This is the fixed outer body of a cycloidal robot reducer, 10,000 a year. Depths run back from the unit's output face.

- Hold 40 hardened pins, 4 mm diameter and 15.8 mm long, on a 104 mm circle between depths 25 and 41.3. They react 833 N m in an emergency stop and must be free to turn.
- Seat two ball bearings of 115 mm outside diameter, 13 mm wide, one against each end of that zone. They push towards each other with up to about 20 kN.
- Take a 116 x 5 mm lip seal with its front at depth 4.5.
- Bolt to the robot with 16 M6 screws on a 135 mm circle. Flange 145 mm, rear face at depth 36.8.
- Locate on 122 mm in front of the flange or 124 mm behind it, the latter with a 120 x 2 O-ring.
- Come off a tight pilot without hammering.

The pins need evenly spaced grooves, and the bearings need shoulders. One land, 16.3 mm long with a 104 mm bore, gives both. Its half-round grooves of 4.005 mm let the pins turn, and its ends stop the bearing rings.

The 115.02 mm seats on either side are wider than the land, so a broach can pass right through. One stroke cuts the bore and all 40 grooves with the broach's own pitch. No heat treatment follows that could move them. The blank is forged 42CrMo4, a tough steel used quenched and tempered. Seats and pilots are ground after broaching.

The flange is 18.5 mm thick and lies over most of the pin land, where it stiffens the ring. Sixteen 6.6 mm holes take the screws. Two M6 threads midway between holes jack the case off. The O-ring groove is 2.65 mm wide and leaves 3 mm of wall over the bearing seat. A 0.3 mm lead-in at the grooves' rear ends guides the pins.

CAD program (build123d, mm):

```python
"""Case. Its front face, 4.5 behind the unit's output face, lies on z = 0, and its rear points to -Z."""

import math
from build123d import *

EDGE = 0.5  # chamfer on turned edges and lead-ins
SMALL_EDGE, FINE_EDGE, HAIR_EDGE = 0.3, 0.2, 0.1
PINS = 40
PIN_CIRCLE = 104
GROOVE_D = 4.005
DISC_W = 8
DISC_PLAY = 0.1  # beside and between the discs
MAIN_D = 115
MAIN_W = 13
MAIN_SLIP = 0.02  # seats G5
FLANGE_D, FLANGE_DEPTH, FLANGE_T = 145, 18.3, 18.5
BOLT_CIRCLE, BOLTS, BOLT_HOLE, JACK_THREAD = 135, 16, 6.6, 6  # clearance for M6, ISO 273
CASE_DEPTH, NOSE_D = 4.5, 121
PILOT_DEPTH, PILOT_D, PILOT_BLEND = 12, 122, 0.5
SEAL_D = 116
SEAL_W = 5
TAIL_D, CASE_END = 124, 54.5
O_GROOVE_D, O_GROOVE_W, O_GROOVE_GAP = 121, 2.65, 4  # for the customer's 120 x 2 O-ring
HEAD_T = 12
LAND_DEPTH = HEAD_T + MAIN_W
LAND_W = 2 * DISC_W + 3 * DISC_PLAY
BELOW = (Align.CENTER, Align.CENTER, Align.MAX)


def chamfered(corners):
    """The (radius, z) points of a closed outline of (diameter, depth[, chamfer]) corners."""
    spots = [Vector(corner[0] / 2, -corner[1]) for corner in corners]
    points = []
    for k, corner in enumerate(corners):
        if len(corner) == 2:
            points.append(spots[k])
        else:
            points += [spots[k] + (other - spots[k]).normalized() * corner[2] for other in (spots[k - 1], spots[(k + 1) % len(spots)])]
    return [(point.X, point.Y) for point in points]


def half_section(corners):
    with BuildSketch(Plane.XZ, mode=Mode.PRIVATE) as section:
        Polygon(*chamfered(corners), align=None)
    return section.sketch


def through_hole(d, length, mouth=SMALL_EDGE):
    """A hole that is chamfered at both ends."""
    with BuildPart(mode=Mode.PRIVATE) as hole:
        revolve(half_section([(0, 0), (d + 2 * mouth, 0), (d, mouth), (d, length - mouth), (d + 2 * mouth, length), (0, length)]), Axis.Z)
    return hole.part


CASE_L = CASE_END - CASE_DEPTH
CASE_FLANGE = FLANGE_DEPTH - CASE_DEPTH
CASE_LAND = LAND_DEPTH - CASE_DEPTH
CASE_SEAT_D = MAIN_D + MAIN_SLIP
CASE_OUTLINE = [
    (SEAL_D, 0, SMALL_EDGE),
    (NOSE_D, 0, EDGE),
    (NOSE_D, PILOT_DEPTH - CASE_DEPTH - EDGE),
    (PILOT_D, PILOT_DEPTH - CASE_DEPTH),
    (PILOT_D, CASE_FLANGE),
    (FLANGE_D, CASE_FLANGE, EDGE),
    (FLANGE_D, CASE_FLANGE + FLANGE_T, EDGE),
    (TAIL_D, CASE_FLANGE + FLANGE_T),
    (TAIL_D, CASE_L, EDGE),
    (CASE_SEAT_D, CASE_L, EDGE),
    (CASE_SEAT_D, CASE_LAND + LAND_W),
    (PIN_CIRCLE, CASE_LAND + LAND_W),
    (PIN_CIRCLE, CASE_LAND),
    (CASE_SEAT_D, CASE_LAND),
    (CASE_SEAT_D, SEAL_W + EDGE),
    (SEAL_D, SEAL_W),
]
O_GROOVE_AT = CASE_FLANGE + FLANGE_T + O_GROOVE_GAP


def ring(outer, inner, length, at=0.0):
    """A plain ring whose front lies at the depth given."""
    with BuildPart(mode=Mode.PRIVATE) as plain:
        with BuildSketch(Plane.XY.offset(-at)):
            Circle(outer / 2)
            Circle(inner / 2, mode=Mode.SUBTRACT)
        extrude(amount=-length)
    return plain.part


with BuildPart() as case:
    revolve(half_section(CASE_OUTLINE), Axis.Z)
    pilot_edges = case.edges().filter_by(GeomType.CIRCLE).filter_by(lambda edge: math.isclose(edge.radius, PILOT_D / 2))
    fillet(pilot_edges.sort_by(Axis.Z)[0], PILOT_BLEND)
    add(ring(TAIL_D, O_GROOVE_D, O_GROOVE_W, O_GROOVE_AT), mode=Mode.SUBTRACT)
    with Locations((0, 0, -CASE_LAND)), PolarLocations(PIN_CIRCLE / 2, PINS):
        Cylinder(GROOVE_D / 2, LAND_W, align=BELOW, mode=Mode.SUBTRACT)
    with Locations((0, 0, SMALL_EDGE - CASE_LAND - LAND_W)), PolarLocations(PIN_CIRCLE / 2, PINS):
        Cone(GROOVE_D / 2 + SMALL_EDGE, GROOVE_D / 2, SMALL_EDGE, align=BELOW, mode=Mode.SUBTRACT)  # lead-in for the pins
    bolt, jack = through_hole(BOLT_HOLE, FLANGE_T, FINE_EDGE), through_hole(JACK_THREAD, FLANGE_T, HAIR_EDGE)
    with Locations((0, 0, -CASE_FLANGE)):
        with PolarLocations(BOLT_CIRCLE / 2, BOLTS, 180 / BOLTS):
            add(bolt, mode=Mode.SUBTRACT)
        with PolarLocations(BOLT_CIRCLE / 2, 2, 90):
            add(jack, mode=Mode.SUBTRACT)

result = case.part
```
